- Smooth top surface for a tote cart's deck; hides the screws of the frame under it.
- Datum: deck centre on the frame's upper face; x across, y along.
- Frame: 400 x 600 mm, with a recess at each end from x -143 to 48, 38 mm deep.
- Belts: 25 mm wide at x ±130. They turn at y ±220 about axes 11 mm below the datum, 23 mm in radius. One end adjusts 3 mm outward.
- Pulleys reach x ±146. Those at y 220 have 27 mm hubs that reach ±154; those at y -220, the end that adjusts, have none.
- Stop bolts: 20 x 8 mm at x 77, y ±286.5. They sink to 3 mm above the datum, and totes pass over them.
- Tote guides clamp the cover with M4 screws at x ±189, y 0 and ±220.
- Keep finger gaps at the belt ends under 5 mm.
- Indoors, 60 per year.

Totes ride on the belts, 23 - 11 = 12 mm above the datum, and the cover has to stay below them. Black acrylic sheet 2 mm thick leaves 10 mm, and lies 1 mm lower than a sunk stop bolt. It carries no load, and laser cutting gives the whole outline in one step, coloured through and without painting.

The outline is 390 x 590 mm, set 5 mm inside the frame's edge. The central opening is 296 x 487 mm. At each belt end its edge is √(23.5² + 11²) - 23 = 3 mm from the belt, which keeps the finger gap small. At full adjustment only 0.3 mm remains, so that end needs checking after tensioning.

Two side notches at y 220 reach x ±156 and clear the hubs by 2 mm. Notches 32 mm long at all four pulleys would miss the 5 mm limit on finger gaps. At y -220, where there are no hubs, they would leave holes of 10 x 32 mm beside the turning pulleys; at y 220, √(16² + 11²) - 13.5 = 5.9 mm would stay open on each side of a hub. So the opening's edge runs straight on at y -220, 2 mm beside the pulleys, and the two notches at y 220 are 24 mm long, which leaves √(12² + 11²) - 13.5 = 2.8 mm. The sheet fits only one way up, as it would lie on the hubs if turned over. The stop slots are 22 x 10 mm, 1 mm clear all round. Only 3.5 mm of acrylic remains outside them, the weakest strip. The guides' six screws hold the sheet, through 4.5 mm holes.

The model, in CadQuery:

```python
"""Top cover."""

import cadquery as cq

HALF_W, HALF_L = 200, 300
MAT_T = 2
MAT_INSET = 5
RECESS_X, RECESS_Y = (-143, 48), 262
FLANGE_BOLT = 11
TOP_BOLTS = (-220, 0, 220)
OPENING = (148, 243.5)
HUB_ROOM = (16, 24)  # leaves a finger gap of 2.8 on each side of a hub
BELT_PITCH = 5
BELT_TEETH = 200
PULLEY_TEETH = 24
SHAFT_Y = (BELT_TEETH - PULLEY_TEETH) * BELT_PITCH / 4
STOP_X = 77
STOP_BOLT = (20, 8)
STOP_PLAY = 2.5
TOTE_INSET = 20
STOP_Y = HALF_L - TOTE_INSET + STOP_PLAY + STOP_BOLT[1] / 2  # the stops stand beyond the ends of the tote's foot
CLEAR = {3: 3.4, 4: 4.5, 5: 5.5, 6: 6.6, 8: 9, 12: 13}
SIDES = (1, -1)

WALL_HEADS = [(s * (HALF_W - FLANGE_BOLT), y) for s in SIDES for y in TOP_BOLTS]


def rounded(width, length, radius, points=((0, 0),)):
    """Plates with rounded corners, as thick as the cover."""
    return (
        cq.Workplane("XY")
        .pushPoints(list(points))
        .rect(width, length)
        .extrude(MAT_T)
        .edges("|Z")
        .fillet(radius)
    )


def deck_top(inset, notch):
    """The deck's outline with both recesses and the conveyor's opening."""
    recesses = [(sum(RECESS_X) / 2, s * HALF_L) for s in SIDES]
    stops = [(STOP_X, s * STOP_Y) for s in SIDES]
    hubs = [(s * OPENING[0], SHAFT_Y) for s in SIDES]  # the pulleys at the other end have no hubs
    return (
        rounded(2 * (HALF_W - inset), 2 * (HALF_L - inset), 2)
        .cut(rounded(RECESS_X[1] - RECESS_X[0] + 2 * notch, 2 * (HALF_L - RECESS_Y + notch), 2, recesses))
        .cut(rounded(2 * OPENING[0], 2 * OPENING[1], 3))
        .cut(rounded(STOP_BOLT[0] + 2, STOP_BOLT[1] + 2, 1, stops))
        .cut(rounded(*HUB_ROOM, 3, hubs))
        .faces(">Z")
        .workplane(origin=(0, 0, MAT_T))
        .pushPoints(WALL_HEADS)
        .hole(CLEAR[4])
    )


result = deck_top(MAT_INSET, 1)
```
